A bar along the front of a taping head carries a hold-down cylinder and a drag chain. It rests on two arms, 38 mm wide and 833 mm apart between centres, each with two M5 x 20 screws coming up through 10 mm, 20 mm apart along the bar. Measure from the line of these screws and the arms' top. The cylinder bolts to a rear face 19 mm behind, with two M3 screws at height 12.5 mm, and must be movable along the bar; it normally stands 240 mm from the right arm and pushes up with 240 N. The chain, 17 x 15 mm, lies at height 12 mm, 6 mm in front. Two M3 screws, 7 mm apart and 42 mm left of the right arm, hold its end. Thirty bars a year.

Everything here runs lengthwise, so a section that is the same all along does the job. I saw 880 mm of slotted 6063 section, 38 x 25 mm, which reaches past the screws of both arms.

A trough in the top, 20 mm wide and 13 mm deep, guides the 17 mm chain. Below it remain 12 mm of floor, enough for the M5 screws' 10 mm of thread, so they don't reach the chain. Two blind M3 holes take the chain's end. In the rear face a T-slot with a 5 mm mouth holds M3 slot nuts, and the cylinder can be slid along it and clamped.

With 240 N at 240 mm from the right arm, the bending moment is 240 x 240 x 593 / 833 = 41 N m. The section's 32,000 mm⁴ keeps that to 19 MPa and about 0.9 mm of bend. That is harmless, because the cylinder's stroke makes it up. Sawing and tapping are the only work on each bar once the section is there. But it is not a stock section: trough and T-slot need an extrusion die of their own, and thirty bars take only 26 m, or 46 kg, a year. Ask the extruder for his smallest run before ordering the die; if it is too large, trough and slot must be milled into solid 38 x 25 mm bar.

The model, in CadQuery:

```python
"""Front bar. Its origin is in its right end, 18 mm right of the right arm's middle, on the line of the arms' screws and 12.5 mm above the arms' top; Y points to the rear."""

import cadquery as cq

PITCH = {3: 0.5, 4: 0.7, 5: 0.8, 6: 1, 8: 1.25, 10: 1.5, 12: 1.75}

BEAM_L = 778
BEAM_H = 50
BEAM_AT = cq.Vector(33, 54, 1185)
BEAM_LEFT = BEAM_AT.x - BEAM_L
BEAM_UNDER = BEAM_AT.z - BEAM_H / 2
BAR_L, BAR_W, BAR_H = 880, 38, 25
BAR_AT, TROUGH = cq.Vector(125, -159, BEAM_UNDER + BAR_H / 2), (20, 13)
CHAIN_WALL = 2
CHAIN_PITCH = 20
CHAIN_AT = cq.Vector(75, BAR_AT.y - 6, BAR_AT.z + BAR_H / 2 - TROUGH[1])
CHAIN_SCREW_M, CHAIN_SCREW_L = 3, 6
CHAIN_SCREWS = [(x - CHAIN_PITCH / 2, 0) for x in (-3.5, 3.5)]
T_SLOT_MOUTH, T_SLOT_LIP, T_SLOT_W, T_SLOT_DEPTH = 5, 2, 8, 7.5
ARMS_X = (BEAM_LEFT + 19, 107)
BAR_SCREW_M = 5
BAR_SCREWS = [(x + u - BAR_AT.x, 0) for x in ARMS_X for u in (-10, 10)]


def tapped(body, m, length, origin, points):
    """Blind holes for that length of screw: tapped two pitches further, and drilled two more."""
    mouths = cq.Workplane("XY", origin=origin)
    for d, depth in ((m, length + 2 * PITCH[m]), (round(m - PITCH[m], 1), length + 4 * PITCH[m])):
        body = body.cut(mouths.pushPoints(points).circle(d / 2).extrude(-depth))
    return body


profile = (
    cq.Sketch()
    .rect(BAR_W, BAR_H)
    .push([(CHAIN_AT.y - BAR_AT.y, BAR_H / 2 - TROUGH[1] / 2)])
    .rect(*TROUGH, mode="s")
    .push([(BAR_W / 2, 0)])
    .rect(2 * T_SLOT_DEPTH, T_SLOT_MOUTH, mode="s")
    .push([(BAR_W / 2 - T_SLOT_LIP - 4 / 2, 0)])
    .rect(4, T_SLOT_W, mode="s")
)
bar = cq.Workplane("YZ").placeSketch(profile).extrude(-BAR_L)
bar = bar.cut(
    cq.Workplane("XY", origin=(0, 0, -BAR_H / 2))
    .pushPoints(BAR_SCREWS)
    .circle(BAR_SCREW_M / 2)
    .extrude(BAR_H - TROUGH[1])
)
bar = tapped(bar, CHAIN_SCREW_M, CHAIN_SCREW_L - CHAIN_WALL, (CHAIN_AT - BAR_AT).toTuple(), CHAIN_SCREWS)

result = bar
```
